- Ends the turning travel of a robot's turret on its pedestal. One per robot, 400 a year.
- Heights are from the pedestal's top face. The turret has a vertical blind hole, 40 mm in diameter, 255 mm from the turning axis; its mouth is at 123 mm and its end at 213 mm.
- The pedestal has a lug 92 mm wide and 50 mm high at the same radius, with a polyurethane bumper 30 mm thick and 46 mm high on each side. Contact must come flat on a bumper when pin and lug are 20° apart, either way.
- An M10 screw reaches the hole from the side at 202 mm, 52° clockwise from the outward radius seen from above. It reaches 23 mm past the hole's wall.
- Stalled drive: 4,200 N m about the turning axis. Full-speed overrun: 2.4 kJ. The castings must see no more than 60 kN.
- The pin must be replaceable after a crash. Straight ahead the pedestal reaches only 208 mm from the turning axis, so there the pin has free room below it.

This pin has to hold a stalled drive, yet yield before the castings do. Soft S235 does both; a hardened pin would pass the blow on. So would cold-drawn bar: drawing often lifts S235 past the 410 MPa at which the pin passes on 60 kN.

The bumper's face stands 20° off the pin's radius, so the stalled drive pushes with 4,200 / (0.255 × cos 20°) = 17.5 kN, 97 mm below the socket. That is 1.7 kN m, under the 2.5 kN m at which a 40 mm round yields right through. In an overrun the pin meets the lug's top edge, 73 mm below the socket. With hardening it bends at about 3.7 kN m, so the blow stays near 51 kN and 2.4 kJ bends it by about 37°.

Peeled bright bar already has the hole's diameter, so only the ends are faced, to 207 mm. That leaves 6 mm above the pedestal. Two flats, 46 mm high and 11.2 mm from the axis, are milled at the contact angles, so each lies flat on its bumper. One cross-tapped M10 hole keeps the pin from dropping out. To change the pin, the turret is turned until it stands clear of the pedestal's front; with the screw out, it is drawn down 90 mm. Zinc protects it.

The model, in FreeCAD:

```python
"""Stop pin. z is up from the floor, 270 below the pedestal's top face; x points away from the turning axis."""

import math
import FreeCAD as App
import Part
from FreeCAD import Vector

J1_RANGE = 160
PITCH = 1.5
LEAD_IN = 0.5

PEDESTAL_TOP = 270
LUG_ANGLE, LUG_HALF, LUG_TOP, BUMPER = -38, 46, 320, 30
LEG_Z = 388
STOP_R = 255
STOP_D = 40
STOP_TIP = PEDESTAL_TOP + 6
STOP_FACE = LEG_Z + 5
STOP_SOCKET = 90
STOP_TOP = STOP_FACE + STOP_SOCKET
STOP_LEAN = 180 - J1_RANGE
STOP_FLAT = STOP_R * math.sin(math.radians(STOP_LEAN)) - LUG_HALF - BUMPER  # from the pin's axis: a flat lies on a bumper at each end of J1's range

# peeled bright bar, h11
STOP_PIN = Part.makeCylinder(STOP_D / 2, STOP_TOP - STOP_TIP, Vector(0, 0, STOP_TIP))
STOP_PIN = STOP_PIN.makeChamfer(LEAD_IN, [e for e in STOP_PIN.Edges if isinstance(e.Curve, Part.Circle)])

STOP_FLATS = []
for sense in (1, -1):
    flat = Part.makeBox(22, 60, LUG_TOP + 2 - STOP_TIP, Vector(STOP_FLAT, -30, STOP_TIP))
    flat.rotate(Vector(0, 0, 0), Vector(0, 0, 1), sense * (90 + STOP_LEAN))
    STOP_FLATS.append(flat)

# M10 cross hole, 26 deep, with its tap drill and drill point
d, depth = 10, 26
core, drilled_to = (d - PITCH) / 2, depth + 3 * PITCH
outward = App.Rotation(Vector(0, 0, 1), -(180 + LUG_ANGLE)).multVec(Vector(0, 1, 0))
inward = outward * -1
mouth = Vector(0, 0, STOP_TOP - 11) + outward * (STOP_D / 2)
STOP_PIN_THREAD = Part.makeCylinder(d / 2, depth, mouth, inward).multiFuse([
    Part.makeCylinder(core, drilled_to, mouth, inward),
    Part.makeCone(core, 0, 0.36 * core, mouth + inward * drilled_to, inward),
]).removeSplitter()

result = STOP_PIN.cut(STOP_FLATS + [STOP_PIN_THREAD]).removeSplitter()
Part.show(result)
```
